An exoskeleton's shoulder swivels about a vertical pin, and a spring pulls it back to the middle between two of these posts. Heights count from the top face of the swivelling hanger, which is 13 mm thick. One post is pressed into a 6 mm through hole in the hanger, 22 mm from the swivel axis; its upper end also runs in a 6.6 mm slot of the fixed bracket above, open from 1.65 to 9.5 mm, and stops the swivel at the slot's ends. The second is pressed from below into a 6 mm hole of that bracket. The spring is 11 mm across, of 1.3 mm wire, and pulls up to 37 N below the hanger. A sideways push of 50 N at 400 mm presses about 900 N on the stop. The yearly need is 40.

One post can do both jobs if it is long enough for either place, so I make a single part 31 mm long, from −22.5 to +8.5 mm.

The upper end enters the bracket by 6.85 mm: as a press fit in one place, as the stop in the other, where it stays 1 mm below the slot's roof. The diameter is 6.03 mm, a 0.03 mm press in the 6 mm holes.

The spring hooks into a groove 2 mm wide and 1 mm deep at −19.5 mm. That keeps the 11 mm coil 1 mm below the hanger.

The stop governs the material. 900 N acts about 5.1 mm above the hanger, so 4,600 / 21.2 = 217 MPa, which would leave soft stainless little margin. I turn the post from 42CrMo4 bar, finish the grooved end in a collet and blacken it. Chamfers of 0.4 mm lead it into its hole.

CAD program (CadQuery, mm):

```python
"""Spring post."""

import cadquery as cq

LEAD_IN = 0.4
PRESS = 0.03
POST_D = 6
SPRING_Z = -19.5
POST_UP = 8.5

r = (POST_D + PRESS) / 2

post = (
    cq.Workplane("XY", origin=(0, 0, SPRING_Z - 3))
    .circle(r)
    .extrude(POST_UP - (SPRING_Z - 3))
    .faces("|Z")
    .edges()
    .chamfer(LEAD_IN)
)

spring_groove = (
    cq.Workplane("XY", origin=(0, 0, SPRING_Z - 1))
    .circle(r + 1)
    .circle(r - 1)
    .extrude(2)
)

result = post.cut(spring_groove)
```
